Each of a tracked robot's rocking bogies turns on a fixed hollow pivot, and something has to stop it from sliding off the end. The pivot is 60 mm outside and 36 in the bore. Its end face has three M6 threads on a 48 mm circle. A loose bronze thrust washer, 60.2 by 80 mm and 4 thick, lies between the bogie's hub and your part; the hub has 0.6 mm of end play in all, 0.3 on each side. When the robot turns on the spot, the bogie pushes outward with about 4 kN while it rocks by up to 11 degrees each way. Mud and water reach the place. We build 48 a year.

The part is a flat retaining ring: 76 mm outside, 4 thick, with a 36 mm hole that matches the pivot's bore and three 6.6 mm holes for M6 screws.

Its outside overlaps the bronze washer by about 8 mm all round, or some 1,690 mm². The 4 kN side push is then 2.4 MPa, and each screw's direct share is about 1.3 kN. But the push acts at a radius of about 34 mm, outside the screws at 24, and the ring can heel on the inner edge of the pivot's end face, which a 1 mm chamfer puts at 19. That raises a screw's pull by up to (34 - 19) / (24 - 19), or 3 times, to about 4.0 kN; an M6 of class 8.8 has a proof load of 11.6 kN.

The washer rubs on the ring in wet mud, and rust there would grind the bronze away. So the ring is 304 stainless, and its thrust face is masked when the rest is painted. A flat ring with plain holes needs only laser cutting and brushing, which rounds the cut edges by 0.2 to 0.5 mm: the washer is wider than the ring, and a burr on the ring's outer edge would score it.

The model, in build123d:

```python
"""Pivot ring."""

from build123d import *

PIVOT_CIRCLE = 48
CUT, BASE = Mode.SUBTRACT, (Align.CENTER, Align.CENTER, Align.MIN)


def pierce(d, spots, depth=12):
    """Holes square to a face, at places whose z points out of it."""
    with Locations(*spots):
        Cylinder(d / 2, 2 * depth, mode=CUT)


def circle(d, count, at=Pos(), start=0):
    return [at * Rot(0, 0, start + 360 * k / count) * Pos(d / 2, 0) for k in range(count)]


with BuildPart() as ring:
    Cylinder(38, 4, align=BASE)
    Hole(18)
    pierce(6.6, circle(PIVOT_CIRCLE, 3))

result = ring.part
```
